A servo turns a robot's neck through its plastic horn. This part takes the torque from the horn and passes it to the neck. It is the lowest layer of a clamped stack; a flat disc lies on it and on the horn, so the tops of part and horn must be level.

From the shaft's axis, y to the back, in mm:

- Horn: a cross of four arms, 32 across and 5 wide, 2.5 thick, with an 11 mm round middle.
- Neck key: 10 wide, 3 thick, passing upwards at y = -21 to -24.
- Spine: a plate 3 thick on the centre line, coming in from behind as far as y = 28.2.
- Clamp screw: M3 at y = 22.5.

The servo's case begins 6 mm below the horn's top. Key and spine may be 3.2 thick. Stall torque is 0.3 N m, in both directions. Quantity: 1,500 a year, for indoor use.

Torque can pass from a cross-shaped horn without any screw if the horn lies in a matching opening. That makes this a flat disc, laser cut from 3 mm birch plywood: thicker than the 2.5 mm horn, so it surrounds the arms fully, and 3 mm clear of the servo's case.

The opening follows the horn with 0.2 mm all round: 32.4 mm across, arms 5.4 mm wide. At stall, four arms pressing where their straight sides run into the round ends, 13.5 mm from the axis, carry 0.3 / (4 x 0.0135) = 5.6 N each.

The neck takes the torque as a couple, from the key's slot at y = -22.5 and the spine's notch near y = 30. Over 52 mm that is about 6 N at each. A diameter of 64 mm makes the notch 4 mm deep. Both are 3.2 mm wide for the thickest sheet.

Between the arms' ends and the key's slot 4.7 mm of wood remains, and 4.6 mm to the 3.4 mm clamp hole.

CAD program (OpenSCAD, mm):

```openscad
// Horn disc. The lowest disc: the horn's cross lies in it and drives it.

$fn = 192;

T = 3;
PLAY = 0.2;
SLOT = T + PLAY;
M3_HOLE = 3.4;
HORN_SPAN = 32;
HORN_ARM = 5;
HORN_HUB = 9;
DISC_D = 64;
DISC_NOTCH = 4;
CLAMP_SCREW_Y = 22.5;
SKID_Y = -21;
STEM_W = 10;

module horn_outline(play = 0) {
    circle(HORN_HUB / 2 + 1 + play);
    for (turn = [0, 90])
        rotate(turn)
            hull()
                for (side = [-1, 1])
                    translate([side * (HORN_SPAN - HORN_ARM) / 2, 0])
                        circle(HORN_ARM / 2 + play);
}

// The key in its slot and the spine in its notch take the pan torque as a couple.
module neck_disc() {
    difference() {
        circle(DISC_D / 2);
        translate([0, DISC_D / 2])
            square([SLOT, 2 * DISC_NOTCH], center = true);
        translate([0, SKID_Y - T / 2])
            square([STEM_W + PLAY, SLOT], center = true);
        translate([0, CLAMP_SCREW_Y])
            circle(M3_HOLE / 2);
    }
}

linear_extrude(T)
    difference() {
        neck_disc();
        horn_outline(PLAY);
    }
```
